- Purpose: the axis on which a robot's parcel tray tips through 60°. A lever turns the shaft, and two arms on it lift the tray.
- Positions along the axis, from the robot's middle, forward positive:
  - plain bushes, 12 mm bore, from -38 to -29 and from 115 to 124, their flanges outermost;
  - lever, 12 mm thick, centred on -10;
  - arms, 8 mm thick, centred on 48 and 104, with loose spacers filling the gaps.
- Lever and arms have 12 mm bores with keyways for 4 x 4 x 8 keys, all facing the same way.
- The shaft must stay put between its bushes, and keep the row from lever to front arm together.
- Torque: 11 N·m at work, 30 N·m briefly if the tray is held down. The lever's link, behind the lever at -21.3, pushes sideways with 312 N at 11 N·m. The arms press with 135 N down at 48 and 86 N up at 104.
- Dry, dusty hall; 2,000 a year.

Nothing on this shaft needs a shoulder if circlips do the locating, so it can be one diameter from end to end: bright C45 bar, ground centreless to 11.96 mm, which slides in the bushes and through lever and arms. It is 170 mm long. Four grooves, 11.5 mm across, take the clips: two outside the bush flanges, with 0.2 mm of play each, and two at the ends of the row.

The three key seats lie on one side, so they are milled in one clamping. Each is 12.2 mm long, which leaves room for the cutter's round ends beyond the 8 mm key.

The seats leave a core of about 9.5 mm. In it, 11 N·m gives 65 MPa of shear. The link's 312 N acts 12.2 mm from the rear bush's middle, so this bush takes 287 N of it; at the lever's rear face, 17.5 mm from the bush's middle, that gives about 60 MPa of bending, and the arms' load adds little there. Together that is 128 MPa. A held tray brings about 350 MPa, still below the roughly 500 MPa of cold-drawn C45.

CAD program (CadQuery, mm):

```python
"""Hinge shaft. Along z, which is the robot's X; the key seats face -x."""

import cadquery as cq

ARM_X = (48, 104)
ARM_T = 8
SLIP = 0.04
HINGE_GROOVE = (11.5, 1.1)
HINGE_D = 12
HINGE_ENDS = (-42, 128)
POST_T = 10
FRAME_X = -37
POST_X = 113
LEVER_X = -10
LEVER_T = 12
KEY_W = 4
KEY_L = 8
KEY_SEAT = 3.5
KEY_SEAT_L = KEY_L + KEY_W + 0.2
KEY_X = (LEVER_X, *ARM_X)
CLIP_X = (FRAME_X - 1.2 - HINGE_GROOVE[1], POST_X + POST_T + 1.2, LEVER_X - LEVER_T / 2 - HINGE_GROOVE[1], ARM_X[1] + ARM_T / 2)

shaft = (
    cq.Workplane("XY", origin=(0, 0, HINGE_ENDS[0]))
    .circle((HINGE_D - SLIP) / 2)
    .extrude(HINGE_ENDS[1] - HINGE_ENDS[0])
    .edges("%CIRCLE")
    .chamfer(0.5)
)

for z in CLIP_X:
    groove = (
        cq.Workplane("XY", origin=(0, 0, z))
        .circle(HINGE_D)
        .circle(HINGE_GROOVE[0] / 2)
        .extrude(HINGE_GROOVE[1])
    )
    shaft = shaft.cut(groove)

key_seats = (
    cq.Workplane("YZ", origin=(-KEY_SEAT, 0, 0))
    .pushPoints([(0, z) for z in KEY_X])
    .slot2D(KEY_SEAT_L, KEY_W, 90)
    .extrude(-KEY_W)
)

result = shaft.cut(key_seats)
```
